- Shoulder hinge of a small toy figure: it joins two plastic hubs on one axis and lets one turn on the other by hand.
- Each hub is 7.8 mm long, with a 4.8 mm bore and a counterbore 6.2 mm wide and 0.8 mm deep in both faces.
- The facing hubs must stay 3.2 mm apart, so that the arm clears the body.
- The joint must hold an arm's weight, up to 4 mN·m, wherever it is left.
- It goes in without tools and must pull out again by hand.
- Used dry, indoors, by children; 5,000 a year.

The hinge needs friction, a catch and a spacer, and one acetal moulding does all three. Acetal suits prongs that spring again and again. The pin is 18.8 mm long, with a 4.7 mm shank. A 5.8 mm collar, 4.6 mm long, sits in both facing counterbores with 0.1 mm of play at each end, and that sets the gap.

A slot 1 mm wide and 6 mm long splits each end into two prongs. A ridge on each measures 5.0 mm across in the 4.8 mm bore and does the braking; its torque is still to be tested. The 5.3 mm lip at the tip opens into the far counterbore. It ramps both ways, so the pin can be pulled out. Ridge and lip fade out toward the slot, where a prong cannot give. The mould parts along the axis, and a core from each end forms the bore.

CAD program (CadQuery, mm):

```python
"""Long shoulder pin."""

import math
import cadquery as cq

FIT_DRAFT = 0.6
GRID = 8
HOLE_D = 4.8
HOLE_L = 7.8
COUNTERBORE_L = 0.8
END_PLAY = 0.2
PIN_D, PIN_BORE = 4.7, 2.2
PIN_COLLAR_D = 5.8
PIN_LIP_D, PIN_PLAY = 5.3, 0.1  # the lip ramps both ways, so a pin can be pulled out again
PIN_SLOT_W, PIN_SLOT_L = 1, 6
RIDGE_H, RIDGE_W, PIN_RIDGE_AT, PIN_LAND = 0.1, 0.8, 4.8, 0.3  # a ridge on each prong rubs in the hole on a flat land
LEFT_STAND_OFF = 3  # widens the gap between the hubs, so that the arm clears the body


def tongue(end, root, width):
    """A strip along X from root, rounded about end."""
    return (
        cq.Workplane("XY")
        .moveTo(root, -width / 2)
        .lineTo(end, -width / 2)
        .threePointArc((end - width / 2, 0), (end, width / 2))
        .lineTo(root, width / 2)
        .close()
    )


def pin_end(start):
    """One half of a friction pin along +X: a collar and two springy prongs, each with a friction ridge and a lip."""
    shank, root, tip = PIN_D / 2, start + COUNTERBORE_L - PIN_PLAY, start + HOLE_L
    rub, rub_r, lip, lip_r = start + PIN_RIDGE_AT, HOLE_D / 2 + RIDGE_H, tip - COUNTERBORE_L, PIN_LIP_D / 2
    profile = [
        (0, PIN_BORE / 2 - tip * math.tan(math.radians(FIT_DRAFT))), (0, PIN_COLLAR_D / 2), (root, PIN_COLLAR_D / 2), (root, shank),
        (rub - RIDGE_W, shank), (rub - PIN_LAND / 2, rub_r), (rub + PIN_LAND / 2, rub_r), (rub + RIDGE_W, shank),
        (lip, shank), (lip + lip_r - shank, lip_r), (tip, shank - 0.05), (tip, PIN_BORE / 2),
    ]
    pin = cq.Workplane("XY").polyline(profile).close().revolve(360, (0, 0, 0), (1, 0, 0))
    pin = pin.cut(tongue(tip - PIN_SLOT_L + PIN_SLOT_W / 2, tip + 1, PIN_SLOT_W).extrude(HOLE_D, both=True))
    for x, radius in ((rub, rub_r), (lip, lip_r)):  # both fade out toward the slot, where the prongs can't give
        pin = pin.cut(
            cq.Workplane("YZ", origin=(x, 0, 0))
            .circle(GRID / 2)
            .slot2D(2 * radius + 0.02, PIN_D + 0.02)
            .extrude(RIDGE_W + PIN_PLAY, both=True)
        )
    return pin


stand_off = LEFT_STAND_OFF

result = pin_end((END_PLAY + stand_off) / 2).mirror("YZ", union=True)
```
